One side of a robot's wrist is carried by its gearbox, the other by this trunnion, with a drive shaft running through it. Lengths run outward along the bending axis from the wrist's middle.

- Wrist housing: face at 39, bore 38, six M4 threads on a 49 circle. Grease inside must stay in.
- Fork bearing 60 × 78 × 10, inner ring from 48.5 to 58.5, free to float in the fork; it goes on from the housing's side.
- Fork's lip seal 60 × 72 × 7, from 41 to 48, running on the trunnion.
- Drive shaft: bearings 10 × 22 × 6 at 24–30 and 58–64, shaft seal 13 × 19 × 3 between them.
- A pulley 37 across starts at 65.

The bearing takes about 1.1 kN; the wrist swings ±135° at 145°/s. 300 a year.

Everything here is concentric, so the trunnion is turned in C45 and its seats are ground. A 38 mm spigot centres it in the housing, with an O-ring groove that keeps the grease in. Next come the lip seal's track, ground to 59.9 mm from 39 to 48, and the bearing's seat, which goes on to 58.5. The seat is 0.02 over its 60 mm, so the inner ring is pressed on and the outer one can float. A 65 mm head stops the ring.

One size for both would spoil the lip seal: the tight ring would scrape along the seal's track on its way to the head. Over 59.9 mm it slides with 0.1 mm to spare, and the lip still seals on that size.

The trunnion goes into the seal with the edge at 39 first. A 0.5 mm chamfer would leave a 59 mm edge there, which can catch the lip, so the track starts with a polished chamfer 2 mm long and 1.1 mm deep. Its mouth is 57.7 mm. Seal makers' tables ask for 56 mm, but at 30° that takes 3.4 mm, and the seal starts 2 mm from the housing. 57.7 mm is still smaller than the free lip, and the spigot, by then 6 mm into the housing, guides the trunnion in straight.

The 1.1 kN acts 14.5 mm from the housing's face, only 16 N m on a 58 mm section; the bearings set the size, not strength.

Inside, two 22 mm seats take the shaft's bearings, and the 19 mm bore between them holds the shaft seal and stops the outer rings. Six M4 × 30 go in from the pulley's side. Their heads are sunk 3 mm and end at 63, short of the pulley.

CAD program (CadQuery, mm):

```python
"""Trunnion."""

import cadquery as cq

LEAD = 0.5
CLEAR = {3: 3.4, 4: 4.5, 5: 5.5, 6: 6.6, 8: 9, 10: 11, 16: 18}  # ISO 273 medium
SINK = {3: 6.5, 4: 8, 5: 10, 6: 11}  # counterbores for ISO 4762 heads
CORD_DEPTH = 2
CORD_WIDTH = 3.4
BEARING_THIN, BEARING_6900 = dict(d=60, od=78, w=10), dict(d=10, od=22, w=6)
THIN_JOURNAL = BEARING_THIN["d"] + 0.02
SEAL_TRACK, TRACK_END = BEARING_THIN["d"] - 0.1, 48  # the lip seal's track, which the bearing's tight ring passes freely
TRACK_LEAD = (1.1, 2)  # depth and length of the polished chamfer that opens the seal's lip
SMALL_SEAT = BEARING_6900["od"] + 0.01
WRIST_HALF = 39
WRIST_BORE = 38
TRUNNION_BEARING, TRUNNION_HEAD, TRUNNION_TOP, TRUNNION_SINK, TRUNNION_PCD, TRUNNION_BOSS = 48.5, 65, 62, 3, 49, 32
SHAFT_END_PLAY = 0.1
TRUNNION_GROOVE = 33
MITRE_BACK = 24
PULLEY_SEAT = 64
BEARING_LIP = 19

SLIP = 0.03  # off a pilot's diameter; H7 on h6 gives 0 to 0.041 at 38 mm
BEARING_AT = (MITRE_BACK, PULLEY_SEAT - BEARING_6900["w"])
BEARING_LAND = (MITRE_BACK + BEARING_6900["w"], BEARING_AT[1] - SHAFT_END_PLAY)
TRUNNION_SHOULDER = TRUNNION_BEARING + BEARING_THIN["w"]

pilot, track, journal = (WRIST_BORE - SLIP) / 2, SEAL_TRACK / 2, THIN_JOURNAL / 2
head, boss = TRUNNION_HEAD / 2, TRUNNION_BOSS / 2
seat, lip = SMALL_SEAT / 2, BEARING_LIP / 2
depth, length = TRACK_LEAD

# corners (radius, z)
outside = [
    (pilot - LEAD, MITRE_BACK),
    (pilot, MITRE_BACK + LEAD),
    (pilot, WRIST_HALF),
    # the lip's lead-in
    (track - depth, WRIST_HALF),
    (track, WRIST_HALF + length),
    (track, TRACK_END),
    (journal, TRACK_END),
    (journal, TRUNNION_SHOULDER),
    (head - LEAD, TRUNNION_SHOULDER),
    (head, TRUNNION_SHOULDER + LEAD),
    (head, TRUNNION_TOP - LEAD),
    (head - LEAD, TRUNNION_TOP),
    (boss, TRUNNION_TOP),
    (boss, PULLEY_SEAT - LEAD),
    (boss - LEAD, PULLEY_SEAT),
]
bore = [
    (seat + LEAD, MITRE_BACK),
    (seat, MITRE_BACK + LEAD),
    (seat, BEARING_LAND[0]),
    (lip + LEAD, BEARING_LAND[0]),
    (lip, BEARING_LAND[0] + LEAD),
    (lip, BEARING_LAND[1] - LEAD),
    (lip + LEAD, BEARING_LAND[1]),
    (seat, BEARING_LAND[1]),
    (seat, PULLEY_SEAT - LEAD),
    (seat + LEAD, PULLEY_SEAT),
]

trunnion = (
    cq.Workplane("XZ")
    .polyline(outside + bore[::-1])
    .close()
    .revolve(360, (0, 0, 0), (0, 1, 0))
)

# the groove of an O-ring round the pilot
groove = (
    cq.Workplane("XY", origin=(0, 0, TRUNNION_GROOVE - CORD_WIDTH / 2))
    .circle(WRIST_BORE / 2 + CORD_DEPTH)
    .circle(WRIST_BORE / 2 - CORD_DEPTH)
    .extrude(CORD_WIDTH)
)
trunnion = trunnion.cut(groove)

trunnion = (
    trunnion.copyWorkplane(cq.Workplane("XY", origin=(0, 0, TRUNNION_TOP)))
    .polarArray(TRUNNION_PCD / 2, 30, 360, 6)
    .cboreHole(CLEAR[4], SINK[4] - 0.5, TRUNNION_SINK)
)

result = trunnion
```
